Inside a wheel motor a small curved circuit board is tied down over the coil ends, and this piece keeps it off the enamelled wires through heat and vibration. With heights from the core's middle plane and angles from the board's middle, the board's underside is at 30.9 mm, it covers 50.8 to 67 mm radius over 72°, and the highest wires reach 29.65 mm. Sensor legs pass at 65 mm radius at 0° and ±30°, a 3 mm thermistor bead sits at 53.5 mm and -25°, and seven wires are soldered from above into a 12 mm long row of holes at 53 mm and 0°, over a live phase wire; 3,000 sets are built a year.

The pad has to insulate, stand a hot winding and give a little, so it is silicone sheet, cut flat with a steel-rule die. At 1.5 mm it is thicker than the 1.25 mm gap, and the ties squeeze it by 0.25 mm, which stops the board from rattling.

Its main band runs from 56 to 63.5 mm radius. That leaves 1 mm to the thermistor bead on the inside and 1.3 mm to the sensor legs on the outside. It spans 76°, a little past both ends of the board.

A tongue, 20° wide, reaches in to the board's inner edge under the seven holes. The wire ends stop on it instead of pricking the phase wire below. All corners are rounded to 2 mm, including the two where tongue and band meet, so the soft sheet does not start to tear there.

The model, in build123d:

```python
"""Hall pad, drawn unsqueezed. z is the motor's axis and +x the board's middle; z = 0 is the pad's underside, 29.4 mm above the core's middle plane."""

from math import cos, radians, sin
from build123d import *

PAD_R = (56, 63.5)
PAD_SPAN = 76
PAD_TONGUE_SPAN = 20
PAD_T = 1.5
HALL_BOARD_R = (50.8, 67)


def polar(r, angle, z=0):
    return Vector(r * cos(radians(angle)), r * sin(radians(angle)), z)


def sector(radii, span, corner):
    """A piece of a ring about +x with round corners."""
    with BuildSketch(mode=Mode.PRIVATE) as sketch:
        Circle(radii[1])
        Circle(radii[0], mode=Mode.SUBTRACT)
        Polygon((0, 0), polar(2 * radii[1], -span / 2), polar(2 * radii[1], span / 2), align=None, mode=Mode.INTERSECT)
        fillet([v for v in sketch.vertices() if abs(v.Y) > corner], corner)
    return sketch.sketch


with BuildPart() as pad:
    with BuildSketch() as blank:
        add([sector(PAD_R, PAD_SPAN, 2), sector((HALL_BOARD_R[0], sum(PAD_R) / 2), PAD_TONGUE_SPAN, 2)])
        fillet([blank.vertices().sort_by_distance(polar(PAD_R[0], side * PAD_TONGUE_SPAN / 2))[0] for side in (1, -1)], 2)
    extrude(amount=PAD_T)

result = pad.part
```
